Motor vibration blurs the picture of a quadcopter's camera unless something soft sits between camera and frame. One such part fits into the wall on each side. Sizes in mm, from the camera's middle plane and its tilt axis.

- The wall lies from 12 to 13.6 off the middle plane.
- Its window is a sector of 72 degrees and 6.2 radius about the tilt axis, from straight above it towards the tail, enlarged by 2 all round.
- Cameras are 19 or 20 wide, with M2 side screws. Those with two a side hang on the tilt axis and on a point 6.2 from it. Those with one hang 3.1 above the axis.
- The owner sets the tilt from 0 to 45 degrees by hand, and it must stay there.
- Screws may touch only this part, never the wall.
- It must go in by hand, from the camera's side, without glue.
- 20,000 a year.

The part is a grommet: soft enough to button into the wall, and rubber everywhere that the screws touch. It is pressed in silicone, in a mould whose split middle plate forms the groove.

The groove is 1.3 mm wide for a 1.6 mm wall, and the neck is 0.2 mm oversize all round, so it sits without rattling. The outer flange overlaps the window by only 1 mm, so that it can be squeezed through; the inner one overlaps by 1.8 mm and stops it.

A boss reaches in to 9.7 mm from the middle plane. The pair therefore stand 19.4 mm apart: a 20 mm camera spreads them, and its screws draw them onto a 19 mm one. That squeeze also gives the friction that holds the tilt.

An arc slot at 6.2 mm radius lets the upper screw sweep 72 degrees, more than the 45 asked. A hole 3.1 mm above the axis takes single-screw cameras. Holes and slot are 1.9 mm, snug on M2.

The part in CadQuery (millimetres):

```python
"""Camera insert. A grommet: its neck sits in the wall, its boss bears on the camera.

The origin is on the tilt axis, 11 from the camera's middle plane, with z outward and x along the sector's middle.
Of the two holes 3.1 from the axis, one stands above it in the left wall, the other in the right.
"""

import math

import cadquery as cq

CROSS_L = 22
CHEEK_T = 6
CAGE_IN = CROSS_L / 2
WEB_OUT = 2.6
WEB_IN = 1
SECTOR_R = 6.2
SECTOR_ANGLE = 72
OUTER_RIM, NECK_RIM, INNER_RIM, BOSS_RIM, FLANGE_T = 3, 2, 3.8, 2.8, 1
NECK_GRIP, FLANGE_GRIP = 0.2, 0.15  # how far the neck and each flange press into the wall
NECK_FROM, NECK_TO = WEB_IN + FLANGE_GRIP, WEB_OUT - FLANGE_GRIP
CAMERA_W = 19.4  # between the bosses: a 20 wide camera spreads them, and its screws draw them onto a 19 wide one
CAMERA_HOLE_D = 1.9


def polar(radius, angle):
    """The point at a radius and an angle in degrees."""
    return radius * math.cos(math.radians(angle)), radius * math.sin(math.radians(angle))


def sector(rim, z):
    """The sector that the camera's screws sweep, with a rim round it, at height z."""
    return (
        cq.Workplane("XY", origin=(0, 0, z))
        .lineTo(*polar(SECTOR_R, -SECTOR_ANGLE / 2))
        .threePointArc((SECTOR_R, 0), polar(SECTOR_R, SECTOR_ANGLE / 2))
        .close()
        .offset2D(rim)
    )


inner_flange = sector(INNER_RIM, NECK_FROM).extrude(-FLANGE_T).faces("<Z").edges().fillet(FLANGE_T / 2)
outer_flange = sector(OUTER_RIM, NECK_TO).extrude(FLANGE_T).faces(">Z").edges().fillet(FLANGE_T / 2)
boss = (
    sector(BOSS_RIM, NECK_FROM)
    .extrude(CAMERA_W / 2 - CAGE_IN - NECK_FROM)
    .faces("<Z")
    .edges()
    .fillet(FLANGE_T / 2)
)
neck = sector(NECK_RIM + NECK_GRIP, NECK_FROM).extrude(NECK_TO - NECK_FROM)

holes = (
    cq.Workplane("XY")
    .pushPoints([(0, 0), polar(SECTOR_R / 2, -SECTOR_ANGLE / 2), polar(SECTOR_R / 2, SECTOR_ANGLE / 2)])
    .circle(CAMERA_HOLE_D / 2)
    .extrude(CHEEK_T, both=True)
)

slot_in, slot_out = SECTOR_R - CAMERA_HOLE_D / 2, SECTOR_R + CAMERA_HOLE_D / 2
slot = (
    cq.Workplane("XY")
    .moveTo(*polar(slot_in, -SECTOR_ANGLE / 2))
    .threePointArc((slot_in, 0), polar(slot_in, SECTOR_ANGLE / 2))
    .tangentArcPoint(polar(slot_out, SECTOR_ANGLE / 2), relative=False)
    .threePointArc((slot_out, 0), polar(slot_out, -SECTOR_ANGLE / 2))
    .tangentArcPoint(polar(slot_in, -SECTOR_ANGLE / 2), relative=False)
    .close()
    .extrude(CHEEK_T, both=True)
)

result = inner_flange.union(boss).union(neck).union(outer_flange).cut(holes).cut(slot)
```
